Design the upper end closure of a robot's vertical axis. It also stops the slide if the control fails. Datum: middle of the housing's width on its top end; x to the right as seen from the front, y forward, z down, mm.
- Housing: 98 wide, y −38 to 24; M3 threads at (−45, −3), (45, −3), (45, −33).
- Front cover, 78 wide, lies against a face at y 34; its two M3 screws enter at x ±16, z −4.
- A sheet hood laps the top from the rear edge to y −26, nearly the full width. It must lie flat; M3 screws at (±30, −32).
- A buffer rod with an M4 stud hangs below at (5, 27.5). The slide can push it upward with 209 N.
- The hood also holds the moving end of a cable chain.
- 300 a year, used indoors near glue.

Threads are needed in the top, the underside and the front edge, so this is a solid plate and not a sheet part. It is milled from 6061-T6.

The front edge sets the thickness. At 8 mm, an M3 thread at mid-height has 2.5 mm of metal above and below it. The same 8 mm holds the buffer rod's M4 stud without a nut on top; the 209 N push goes from the rod's end face straight into the cap.

The outline follows the housing at 98 mm wide, then tapers from y 24 to a 78 mm front face that matches the cover. It is 72 mm deep over all.

The three housing screws sit in recesses 4.5 mm deep. The one at (45, −33) lies under the hood, and a head left standing there would hold the sheet up. Below the heads 3.5 mm of metal remains.

CAD program (CadQuery, mm):

```python
"""Z top cap. Origin: on the housing's top end, 15 mm to the left of the middle of its width as seen from the front.
x points down, y to the right and z forward; the cap's top is at x = -8."""

import math
import cadquery as cq

PITCH = {3: 0.5}  # ISO metric coarse
CLEARANCE = {3: 3.4}
COUNTERBORE = {3: 6}
DRILL_POINT = 118
COVER_SCREWS = 32
RAIL_SEAT = 9
LIP_H = 24
BLOCK_H = 16
SADDLE_Z = RAIL_SEAT + BLOCK_H
BUMPER_AT = (20, SADDLE_Z + 2.5)
Z_OFFSET = 15
TENSION_SINK = 4.5
Z_W = 98
Z_BACK = -38
Z_CAP_T = 8
Z_CAP_FRONT = 34
Z_COVER_W = 78
Z_CAP_HOLES = [(Z_OFFSET + v, w) for v, w in ((-45, -3), (45, -3), (45, -33))]
Z_HOOD_SCREW_X, Z_HOOD_LAP = 30, 12


def about(size, centre=0):
    return centre - size / 2, centre + size / 2


def both_halves(half, centre=0):
    """Corners of a symmetric outline from those of its right half."""
    return [(centre + x, y) for x, y in half] + [(centre - x, y) for x, y in reversed(half)]


def point_length(d):
    return d / 2 / math.tan(math.radians(DRILL_POINT / 2))


def tapped_hole(m, depth):
    """A blind tapped hole with its pilot drill, down from the origin."""
    d = m - PITCH[m]
    drill_depth = depth + 2.5 * PITCH[m]
    return (
        cq.Workplane("XZ")
        .polyline([
            (0, 0),
            (m / 2, 0),
            (m / 2, -depth),
            (d / 2, -depth),
            (d / 2, -drill_depth),
            (0, -drill_depth - point_length(d)),
        ])
        .close()
        .revolve(360, (0, 0), (0, 1))
    )


outer = -Z_CAP_T
top = cq.Workplane("YZ", origin=(outer, 0, 0))
corners = both_halves([(Z_W / 2, Z_BACK), (Z_W / 2, LIP_H), (Z_COVER_W / 2, Z_CAP_FRONT)], Z_OFFSET)
hood_screws = [(v, Z_BACK + Z_HOOD_LAP / 2) for v in about(2 * Z_HOOD_SCREW_X, Z_OFFSET)]

cap = (
    top.polyline(corners).close().extrude(Z_CAP_T)
    .edges("|X").edges(">>Z[1]").fillet(2)
    .edges("|X").edges("<Z or >Z").fillet(1)
)

# For socket screws, heads sunk into the top
cap = cap.cut(top.pushPoints(Z_CAP_HOLES).circle(CLEARANCE[3] / 2).extrude(Z_CAP_T))
cap = cap.cut(top.pushPoints(Z_CAP_HOLES).circle(COUNTERBORE[3] / 2).extrude(TENSION_SINK))

# Cover screws, M3 in the front
for v in about(COVER_SCREWS, Z_OFFSET):
    cap = cap.cut(tapped_hole(3, 8).translate((outer / 2, v, Z_CAP_FRONT)))

# Bumper, M4, and the hood's lower screws, M3
cap = cap.cut(top.pushPoints([BUMPER_AT]).circle(4 / 2).extrude(Z_CAP_T))
cap = cap.cut(top.pushPoints(hood_screws).circle(3 / 2).extrude(Z_CAP_T))

result = cap
```
